- A webbing tether limits how far a hinged board can rise. This part anchors the tether's lower end under a plastic deck, and a therapist moves it by hand from slot to slot.
- The tether ends in a sewn eye of webbing, 6 mm wide and 1 mm thick, that goes round the part.
- Each slot is 5 mm wide and 8 mm long, through a deck 3 mm thick. The part goes down through it and must then hold from below.
- From the deck's underside to the table there are 5 mm.
- Pull: up to 105 N while the board's two tethers share the load, and 210 N when one holds the board alone, as either must. It acts upward and along the slot's 5 mm width.
- Indoor use, damp wiping; no edge may cut the webbing or a finger.
- Quantity: 20,000 a year.

A plain cross-bar does this job: it passes end first and then lies across the slot's length. It does not go upright into the 5 mm above the table, so the therapist first lifts the deck by 10 mm or more. At 14 mm long it overlaps the 8 mm slot by 3 mm at each end. At 3.5 mm diameter it passes the 5 mm width and leaves 1.5 mm above the table.

The eye must stay in the middle, or one end could tip back through. A waist 6.5 mm long and 2.5 mm thick holds the 6 mm webbing there.

The waist is also the weakest section. With one tether alone, half the pull, 105 N, acts 5.5 mm out at the middle of each seat, and the webbing spreads its load over 6 mm. That gives 105 × (5.5 − 1.5) = 420 N mm on 1.53 mm³, or 274 MPa. Annealed 303 stainless yields at about 200 MPa, so the bar must be cold-drawn; with a yield of about 400 MPa that carries the load. A plastic bar of this size would not.

It is turned and parted from cold-drawn bright bar in one set-up, chamfered 0.4 mm at the ends and tumbled to take off sharp edges.

The part in CadQuery (millimetres):

```python
"""Toggle. It lies in the tether's lower eye, goes through a slot end first and then bears across it."""

import cadquery as cq

LEAD_IN = 0.4
TETHER_W = 6
TOGGLE_D, TOGGLE_L, TOGGLE_WAIST_D, TOGGLE_WAIST_L = 3.5, 14, 2.5, TETHER_W + 0.5

waist_cut = (
    cq.Workplane("XY")
    .circle(TOGGLE_D)
    .circle(TOGGLE_WAIST_D / 2)
    .extrude(TOGGLE_WAIST_L / 2, both=True)
)

toggle = (
    cq.Workplane("XY")
    .circle(TOGGLE_D / 2)
    .extrude(TOGGLE_L / 2, both=True)
    .faces("<Z or >Z")
    .edges()
    .chamfer(LEAD_IN)
    .cut(waist_cut)
)

result = toggle
```
